The connector panel on a robot's plastic cover has to come off from outside, with nobody holding nuts underneath. Something under the roof must take its screws.

Measured from the panel's centre, in its plane:
- four M4 screws, at ±55 mm along and ±46 mm across;
- the cover's roof is 3 mm of ABS, flat here, and the panel on top is 2 mm thick;
- the opening for the connectors begins 41 mm either side of the centre line and must stay clear;
- the cover's side wall stands about 60 mm from the centre line at its nearest.

Pulling a stuck plug puts up to 50 N on one screw. The panel is removed many times in the robot's life. Indoor air. 1,500 robots a year.

Threads in 3 mm of ABS would strip after a few removals, and four loose nuts would fall into the machine. One steel strip a side carries both threads at their right spacing, 110 mm, and is bonded under the roof before the panel goes on.

It is 10 mm wide, centred on the screws, so its inner edge just reaches the opening at 41 mm without entering it. The length of 122 mm leaves 6 mm beyond each screw. A 50 N pull presses the strip up against the roof, so the glue only has to keep it in place while the screws go in and out.

At 4 mm thick, an M4 thread gets nearly six turns. The outline is a plain rounded rectangle, so it is laser cut from DC01 sheet and tapped, then zinc plated against rust. Both sides of the robot take the same strip.

The part in OpenSCAD (millimetres):

```openscad
// Nut strip. The origin is midway between its two threads, 46 mm across from the panel's centre; y runs along the panel, and z = 0 is the face bonded to the roof.

$fn = 96;

PANEL = [122, 104];
PANEL_SCREW_X = 55;
STRIP_W = 10;  // tapped strips under the roof, so that the panel comes off from outside
STRIP_T = 4;
STRIP_SCREWS = [for (side = [-1, 1]) [0, side * PANEL_SCREW_X]];
eps = 0.01;

module nut_strip_flat() {
    offset(r = 2)
        offset(delta = -2)
            square([STRIP_W, PANEL[0]], center = true);
}

difference() {
    linear_extrude(STRIP_T)
        nut_strip_flat();
    for (p = STRIP_SCREWS)
        translate([p[0], p[1], -eps])
            cylinder(r = 2, h = STRIP_T + 2 * eps);
}
```
